This rail holds a soft safety bumper along the flank of a warehouse vehicle. A torn bumper must be replaceable by hand, without unscrewing the rail.

Depth is measured outward from the skirt, length from the middle of the flank.
- Skirt: flat, with M4 threads behind it at ±110 and ±250 mm, on the rail's centreline.
- Bumper: rubber, 584 mm long. Its sole lies 8.4 mm out. Its skin runs back past the sole and hides the rail, with 22.6 mm of height inside.
- The rubber's foot has a neck 10.6 mm wide and 1.8 mm long, then barbs 16 mm across, and ends 4.8 mm behind the sole.
- Switch leads need at least 5 mm free at each end of the bumper.
- If the bumper snags: 1.2 kN along the flank, over four screws.
- 400 a year, in dry dusty halls.

The section is the same from end to end and has undercuts for the barbs, which suits extrusion: one die, about 230 m a year in 6061-T6.

It is a C, 22 mm high and 8.4 mm deep. The mouth is 11 mm wide and the channel behind it 17 mm, so the 16 mm foot can be rolled in, one barb after the other, and pulled out again. The lips are 1.8 mm thick to match the neck, with 0.8 mm chamfers that lead the rubber in.

The back is 3.4 mm thick, enough to sink an M4 head 2.2 mm and leave 1.2 mm under it. The heads lie flush, so the foot passes over them. At 9 mm across they also go in through the mouth. Each screw takes 300 N.

I cut the rail to 572 mm, which leaves 6 mm at each end of the bumper for the leads.

The model, in FreeCAD:

```python
"""Side rail, drawn on end: x points out from the skirt, y up, and z along the flank from its middle."""

import FreeCAD as App
import Part
from FreeCAD import Vector

CLEAR = {3: 3.4, 4: 4.5, 5: 5.5, 6: 6.6, 8: 9.0}  # ISO 273 medium
SINK = 2.24  # head of an ISO 10642 screw, in diameters
LEAD_IN = 0.8  # chamfer of the lips at the mouth
BUMPER_JOINT = 295
JOINT_T = 6
RAIL_T, RAIL_H, RAIL_BACK, RAIL_LIP, RAIL_CHANNEL, RAIL_MOUTH = 8.4, 22, 3.4, 1.8, 17, 11  # a C section
RAIL_SCREWS_SIDE = (-250, -110, 110, 250)
RIGHT = Vector(1, 0, 0)


def drilled(shape, places, way, d, deep):
    return shape.cut([Part.makeCylinder(d / 2, deep, p - way * deep, way) for p in places])


def sunk(shape, places, way, m, through):
    """Clearance hole with the seat of an ISO 10642 head."""
    shape = drilled(shape, places, way, CLEAR[m], through)
    deep = (SINK * m - CLEAR[m]) / 2
    return shape.cut([Part.makeCone(CLEAR[m] / 2, SINK * m / 2, deep, p - way * deep, way) for p in places])


def outline(points, z):
    corners = [Vector(x, y, z) for x, y in points]
    return Part.Face(Part.makePolygon(corners + corners[:1]))


def both_halves(upper):
    return [*[(x, -y) for x, y in upper], *reversed(upper)]


RAIL_SECTION = both_halves([(0, RAIL_H / 2), (RAIL_T, RAIL_H / 2), (RAIL_T, RAIL_MOUTH / 2 + LEAD_IN), (RAIL_T - LEAD_IN, RAIL_MOUTH / 2), (RAIL_T - RAIL_LIP, RAIL_MOUTH / 2),
                            (RAIL_T - RAIL_LIP, RAIL_CHANNEL / 2), (RAIL_BACK, RAIL_CHANNEL / 2)])
SIDE_BUMPER_L = 2 * BUMPER_JOINT - JOINT_T
RAIL_SHORT = 12  # room for the leads
SIDE_RAIL_L = SIDE_BUMPER_L - RAIL_SHORT

rail = outline(RAIL_SECTION, -SIDE_RAIL_L / 2).extrude(Vector(0, 0, SIDE_RAIL_L))
rail = sunk(rail, [Vector(RAIL_BACK, 0, z) for z in RAIL_SCREWS_SIDE], RIGHT, 4, RAIL_BACK)

result = rail
Part.show(result)
```
